Each of the two pads of a window cleaning robot is turned by a small motor through a worm gear. Design the worm. Positions are along its axis from the middle of the mesh.

- Wheel: acetal, 30 teeth, normal module 0.8, pressure angle 20°, right-handed helix of 8.2°, pitch diameter 24.25 mm. Axes cross at 90°, 14.92 mm apart. Ratio 30:1.
- Motor side: shaft 2.3 mm across, ending at 7.6 mm; the motor's boss starts at 13.6 mm.
- Other side: a ball bearing of 3 x 10 x 4 mm, from 9 to 13 mm, inner ring 5.2 mm across. The room ends at 15.6 mm.
- Around the thread there is room 8.4 mm across.
- 8,100 rpm, both ways. Peak torque is 22 mN m, peak thrust 34 N in either direction.
- The motor can float along its axis, and its own bearings must see no thrust.
- 200,000 a year, greased.

At 8,100 rpm the thread must run true to both the motor's shaft and the bearing. Bore, thread and journal are therefore turned in one chucking, from free-cutting brass, which also runs well on greased acetal.

The wheel fixes a single right-handed start with a pitch diameter of 5.6 mm and a lead of 2.54 mm. The thread is 7.2 mm across and 9 mm long, so its chamfered ends stay clear of the zone where the teeth touch.

The hub is 6 mm thick and bored to 2.28 mm, a press fit of 0.02 mm over about 5 mm of shaft. Its end stays 0.6 mm clear of the motor's boss.

Thrust has to pass to the bearing both ways. A 5 mm collar bears on one side of the inner ring. Beyond the ring, a groove in the 2.99 mm journal takes a clip for the other direction. The collar stays within the ring's 5.2 mm.

CAD program (FreeCAD, mm):

```python
"""Worm. Single start, right-handed; z = 0 is the middle of the mesh. Its thick, short hub is pressed on the motor's shaft. Collar and clip pass its thrust to the bearing, so that the motor sees none."""

import math
import FreeCAD as App
import Part
from FreeCAD import Vector

DRAFT = 0.7  # degrees, the default of peg; no face of the worm uses it
MODULE, PRESSURE_ANGLE, BACKLASH = 0.8, 20, 0.16  # the backlash comes off the worm's thread alone
WORM_PITCH_D = 5.6
HELIX = math.degrees(math.asin(MODULE / WORM_PITCH_D))
WORM_LEAD = math.pi * MODULE / math.cos(math.radians(HELIX))
WORM_D = WORM_PITCH_D + 2 * MODULE
WORM_ROOT_D = WORM_PITCH_D - 2.5 * MODULE
WORM_THREAD_L, WORM_HUB_D, WORM_BORE, WORM_BORE_L, WORM_COLLAR_D, JOURNAL_D = 9, 6, 2.28, 5.7, 5, 2.99
WORM_TIP, WORM_SHOULDER, WORM_COLLAR, WORM_HUB, WORM_END = -15, -9, -7.7, 7.3, 13  # from the middle of the mesh toward the motor
THRUST_W = 4
CLIP_BORE = 2.3
CLIP_T = 0.6
CLIP_PLAY = 0.05
WORM_GROOVE = WORM_SHOULDER - THRUST_W - CLIP_T - 2 * CLIP_PLAY


def peg(at, d, z0, z1, angle=DRAFT):
    """A cone, d across at z0, narrowing toward z1; here the lead-in of the bore."""
    high = abs(z1 - z0)
    return Part.makeCone(d / 2, d / 2 - high * math.tan(math.radians(angle)), high, Vector(*at, z0), Vector(0, 0, z1 - z0))


def pin(at, d, z0, z1):
    """A plain round."""
    return Part.makeCylinder(d / 2, abs(z1 - z0), Vector(*at, min(z0, z1)))


def drilled(d, z0, z1):
    """A blind hole on the axis, full size down to z1, with the drill's point."""
    return pin((0, 0), d, z0, z1).fuse(Part.makeCone(d / 2, 0, 0.3 * d, Vector(0, 0, z1), Vector(0, 0, z1 - z0)))


WORM_CHAMFER, WORM_NECK_D = 0.8, WORM_ROOT_D - 0.05


def helix(r, z, steps=48):
    """One turn of a helix, from (r, 0, z) up by one lead."""
    points = []
    for i in range(steps + 1):
        a = 2 * math.pi * i / steps
        points.append(Vector(r * math.cos(a), r * math.sin(a), z + WORM_LEAD * i / steps))
    curve = Part.BSplineCurve()
    curve.interpolate(points)
    return curve.toShape()


def worm_groove(turns):
    """One lead of the thread's groove, and copies along the axis; a groove faces +y at z = 0."""
    flank = math.tan(math.radians(PRESSURE_ANGLE))
    half = lambda r: WORM_LEAD / 4 + BACKLASH / 2 + (r - WORM_PITCH_D / 2) * flank
    low, high = WORM_ROOT_D / 2, WORM_D / 2 + 0.1
    corners = [(low, -half(low)), (high, -half(high)), (high, half(high)), (low, half(low))]
    edges = [helix(r, z) for r, z in corners]
    faces = [Part.makeRuledSurface(edges[i], edges[(i + 1) % 4]) for i in range(4)]
    end = Part.Face(Part.makePolygon([Vector(r, 0, z) for r, z in corners + corners[:1]]))
    faces += [end, end.translated(Vector(0, 0, WORM_LEAD))]
    groove = Part.Solid(Part.Shell(faces))
    groove.rotate(Vector(0, 0, 0), Vector(0, 0, 1), 90)
    return [groove.translated(Vector(0, 0, k * WORM_LEAD)) for k in range(-turns, turns)]


worm = pin((0, 0), WORM_D, -WORM_THREAD_L / 2, WORM_THREAD_L / 2)
worm = worm.makeChamfer(WORM_CHAMFER, [e for e in worm.Edges if isinstance(e.Curve, Part.Circle)])
for turn in worm_groove(math.ceil(WORM_THREAD_L / 2 / WORM_LEAD) + 1):
    worm = worm.cut(turn)

core = pin((0, 0), WORM_HUB_D, WORM_HUB, WORM_END).multiFuse([
    pin((0, 0), WORM_NECK_D, WORM_SHOULDER, WORM_HUB),
    pin((0, 0), JOURNAL_D, WORM_TIP, WORM_SHOULDER),
])
ends = [e for e in core.Edges if min(abs(e.CenterOfMass.z - WORM_TIP), abs(e.CenterOfMass.z - WORM_END)) < 1e-4]
core = core.makeChamfer(0.2, ends)
core = core.fuse(pin((0, 0), WORM_COLLAR_D, WORM_SHOULDER, WORM_COLLAR)).removeSplitter()
groove_top = WORM_GROOVE + CLIP_T + CLIP_PLAY
clip_groove = pin((0, 0), 2 * JOURNAL_D, WORM_GROOVE, groove_top).cut(pin((0, 0), CLIP_BORE, WORM_GROOVE, groove_top))
core = core.cut(clip_groove)

worm = worm.fuse(core)
worm = worm.cut(drilled(WORM_BORE, WORM_END, WORM_END - WORM_BORE_L - 0.6))
worm = worm.cut(peg((0, 0), WORM_BORE + 0.6, WORM_END, WORM_END - 0.3, 45))

result = worm
Part.show(result)
```
